A television has one push key, worked from below with a fingertip. We need the cap between finger and switch.

Datum: the end of the switch's stem at rest, counted outward. The stem is round, 3.5 mm across, and moves 0.25 mm. The housing's wall begins 0.5 mm out and ends 2.5 mm out, with a hole of 8.6 mm on the stem's axis. Toward the television's front, the wall's inner face is flat only to 4.1 mm from that axis, then curves inward on a radius of 6 mm. Inward, the stem is free for 4.5 mm up to the switch body.

The cap is dropped into the housing from inside before the switch goes in over it. It must not fall out and must not rattle far. When the set is stood on this housing, the wall has to take the weight and the switch must not be pressed. Dry rooms, 300,000 a year.

ABS, moulded in one piece, with no spring or clip: the switch returns the key and the wall keeps it in.

A brim 11 mm across is too large for the 8.6 mm hole by 1.2 mm a side. Its outer face lies 0.2 mm out, 0.3 mm from the flat of the wall and 0.13 mm from its curve at the front, so the key can drop only about 0.2 mm before it rests on the wall.

The cap is 7.8 mm across at its face, with 0.4 mm of play all round, and ends 2.2 mm out. That is 0.3 mm short of the wall's outside. Even hanging on its brim it doesn't stand proud, so a table can't press it, while a soft fingertip still can. The face's edge is rounded to 0.8 mm.

A blind bore of 3.7 mm takes the last 1 mm of the stem and centres the key. The mould parts at the open end, and the gate is on the brim, out of sight.

CAD program (FreeCAD, mm):

```python
"""Key. It is dropped into the housing, where its brim keeps it, and the switch's stem enters it. It ends just short of the housing's face, which takes the weight if the set is stood on it."""

from math import radians, tan
import FreeCAD as App
import Part
from FreeCAD import Vector

DRAFT = 1
KEY_D = 8
KEY_SEAT = 1
STEM_D = 3.5
KEY_CAP, BRIM_D, BRIM_T = 2.2, 11, 1.2


def post(d, z, base, draft=DRAFT):
    """A drafted post. Its flat end, of diameter d, lies at z, and it spreads toward base."""
    more = abs(z - base) * tan(radians(draft))
    return Part.makeCone(d / 2 + more, d / 2, z - base, Vector(0, 0, base))


part = post(KEY_D - 0.2, KEY_CAP, -KEY_SEAT)
top = max(part.Faces, key=lambda f: f.CenterOfMass.z)
part = part.makeFillet(0.8, top.Edges)
part = part.fuse(post(BRIM_D, BRIM_T - KEY_SEAT, -KEY_SEAT))
part = part.cut(Part.makeCylinder(STEM_D / 2 + 0.1, KEY_SEAT, Vector(0, 0, -KEY_SEAT)))

result = part.removeSplitter()
Part.show(result)
```
